Inside the closed nose of a spraying drone, three electronic modules need a level base. The flight controller is 72 x 48 mm and 87 g; the power module and the radio are 44 x 28 mm each, 40 and 45 g. All three are held by damping foam tape. The base rests on four bosses with M3 threads, at the corners of a rectangle 116 x 86 mm. Hexagon standoffs, 5.5 mm across flats with M3 studs 6 mm long, pass through it into those threads and carry another level 40 mm above. Rotor vibration is constant, and a hard landing gives three times gravity. We build 3,000 a year.

The modules weigh 172 g together, about 5 N in a hard landing, so the base needs to be flat and stiff rather than strong. A plain plate does that. I choose 2 mm 5052-H32 aluminium, which weighs about 70 g. It also leaves 4 mm of each 6 mm stud in the boss.

The plate is 130 x 100 mm. The flight controller goes along one long side and the two small modules side by side along the other: 48 + 28 mm leaves 24 mm of the depth for gaps and edges. The four 3.4 mm holes lie 7 mm in from the edges and clear the M3 studs. Corners are rounded to 6 mm.

With no bends and no threads, it is laser cut in one pass, tumbled to take off the burr and anodised. Tape needs no holes for the modules, so they can be exchanged for other makes.

The model, in OpenSCAD:

```openscad
// Electronics tray.

$fn = 96;

SIDES = [1, -1];
SHEET = 2;
DECKS_SIZE = [130, 100];
DECKS_HOLES = [58, 43];

eps = 0.01;

function four(x, y) = [for (i = SIDES, k = SIDES) [i * x, k * y]];

// A flat plate with holes of [x, y, diameter].
module rounded_plate(size, holes, thick = SHEET, corner = 6) {
    difference() {
        linear_extrude(thick)
            offset(r = corner)
                square([size[0] - 2 * corner, size[1] - 2 * corner], center = true);
        for (h = holes)
            translate([h[0], h[1], -eps])
                cylinder(d = h[2], h = thick + 2 * eps);
    }
}

module electronics_tray() {
    rounded_plate(DECKS_SIZE, [for (p = four(DECKS_HOLES[0], DECKS_HOLES[1])) [p[0], p[1], 3.4]]);
}

electronics_tray();
```
